The moving bridge of a small gantry has a plastic leg at its front end and a thin sheet cover over its length. The cover's front end needs something firm to be screwed to. Design that piece.

From the leg's flat rear face (x backwards), the bridge's middle (y) and the top of its beam (z):

- The leg passes two M4 screws at y = ±18, z = 19. They reach 12 mm behind its face.
- The cover's walls have their inner faces at y = −34 and +35, and its roof is at z = 73.
- The wall at −34 has a hole for an M3 screw at x = 8, z = 34. The screw reaches 7 mm past the inner face.
- A belt idler turns behind, from x = 31.
- The load is the cover's own weight and the knocks of cleaning.
- 400 a year.

All this piece has to do is hold threads in two directions, so a sawn length of aluminium bar is enough. 6061-T6 takes M3 and M4 threads directly, and no face needs milling.

The bar is 20 mm thick. The M4 screws need 12 mm of thread plus room for tap and drill point, which leaves about 3.5 mm of closed metal behind, and the idler still has 11 mm of space. At 40 mm high it spans both the leg's screws and the cover's screw, 15 mm above them.

The length is 68 mm. One end lies against the cover's wall where the M3 screw pulls it tight; the other leaves 1 mm, so that a saw tolerance doesn't spread the cover. It also stays 1 mm above the beam, and so hangs on the leg alone without a second seat to fight it.

CAD program (OpenSCAD, mm):

```openscad
// End block, in the machine's coordinates: x runs forwards, and the brief's
// zero (leg's rear face, bridge's middle, beam's top) is at [536, 219, 319].

$fn = 96;

COVER_T = 1;
BRIDGE_X = [42, 536];
BRIDGE_Y = [184, 254];
BEAM_Z = [304, 319];
BRIDGE_MID = 219;
THREAD_PITCH = [[3, 0.5], [4, 0.7]];

module block(xs, ys, zs) {
    translate([xs[0], ys[0], zs[0]])
        cube([xs[1] - xs[0], ys[1] - ys[0], zs[1] - zs[0]]);
}

// Tapped hole up along z, for a screw of this diameter and length
module tapped_hole(d, long) {
    core = (d - lookup(d, THREAD_PITCH)) / 2;
    deep = long + 1.5;
    rotate_extrude()
        polygon([[0, 0], [d / 2, 0], [d / 2, deep], [core, deep],
                 [core, deep + 2], [0, deep + 2 + 0.6 * core]]);
}

difference() {
    block([BRIDGE_X[1] - 20, BRIDGE_X[1]],
          [BRIDGE_Y[0] + COVER_T, BRIDGE_Y[1] - 1],
          [BEAM_Z[1] + 1, BEAM_Z[1] + 41]);

    // end block: screws M4x25 through the leg
    for (y = [-18, 18])
        translate([549, BRIDGE_MID + y, 338])
            rotate([0, -90, 0])
                tapped_hole(4, 25);

    // cover end: screw M3x8 through the bridge cover
    translate([528, BRIDGE_Y[0], 353])
        rotate([-90, 0, 0])
            tapped_hole(3, 8);
}
```
